When a lens has been turned home on a camera, this part enters a slot in its flange and stops it turning back, even under 41 N sideways at the tip. Depths run back from the mount face, with the part pushed flush: a 2 mm thick mount ring has a 2.1 mm hole, the shell behind it has a 2.3 mm hole and ends at 6.0, a release button with a 2.1 mm bore lies from 7.2 to 9.0, must move with the part and stops against the shell on the way out, a 0.8 mm steel sheet at 19.5 has a 1.7 mm hole, and a circuit board lies at 22.3. A coil spring, 3 mm outside and 2.3 mm inside, pushes from the sheet and is 9.7 mm long in this position; the part must stand out by 1.2 mm when free, go in 0.3 mm beyond flush and no further, and is made 100,000 times a year.

One stepped pin does the locking, guiding and stopping. It is 304 stainless, cold headed, since the shape is all round steps: the tail is extruded and the collar upset, with no turning.

The body is 2 mm thick, to run in the ring. With 41 N at the end of its 1.2 mm projection, bending is 41 x 1.2 / 0.785 = 63 MPa.

A collar 3.6 mm across lies from 9.0 to 9.8 mm. The button is glued against its front, and the spring bears on its back. The button meets the shell after 7.2 - 6.0 = 1.2 mm, which sets how far the pin stands out.

At 19.2 mm the pin steps down to a 1.5 mm tail, which runs in the sheet's hole. The step meets the sheet after 0.3 mm of overtravel. The tail ends at 21.5 mm, so it is still in the sheet's hole with the pin fully out, and stays 0.5 mm off the board with it fully in.

CAD program (CadQuery, mm):

```python
"""Lock pin."""

import cadquery as cq

LOCK_D = 2
LOCK_TAIL = 1.5
LOCK_STROKE = 1.2
COLLAR_D = 3.6
COLLAR_Z = (9, 9.8)
LOCK_SPARE = 0.3
CHASSIS_Z = 19.5
SHEET = 0.8


def lock_pin_profile():
    r, tail, stop, end = LOCK_D / 2, LOCK_TAIL / 2, CHASSIS_Z - LOCK_SPARE, CHASSIS_Z + SHEET + LOCK_STROKE
    return [(0, 0), (r - 0.2, 0), (r, 0.2), (r, COLLAR_Z[0]), (COLLAR_D / 2, COLLAR_Z[0]), (COLLAR_D / 2, COLLAR_Z[1]), (r, COLLAR_Z[1]), (r, stop), (tail, stop), (tail, end - 0.5), (tail - 0.35, end), (0, end)]


result = (
    cq.Workplane("XZ")
    .polyline(lock_pin_profile())
    .close()
    .revolve(360, (0, 0, 0), (0, 1, 0))
)
```
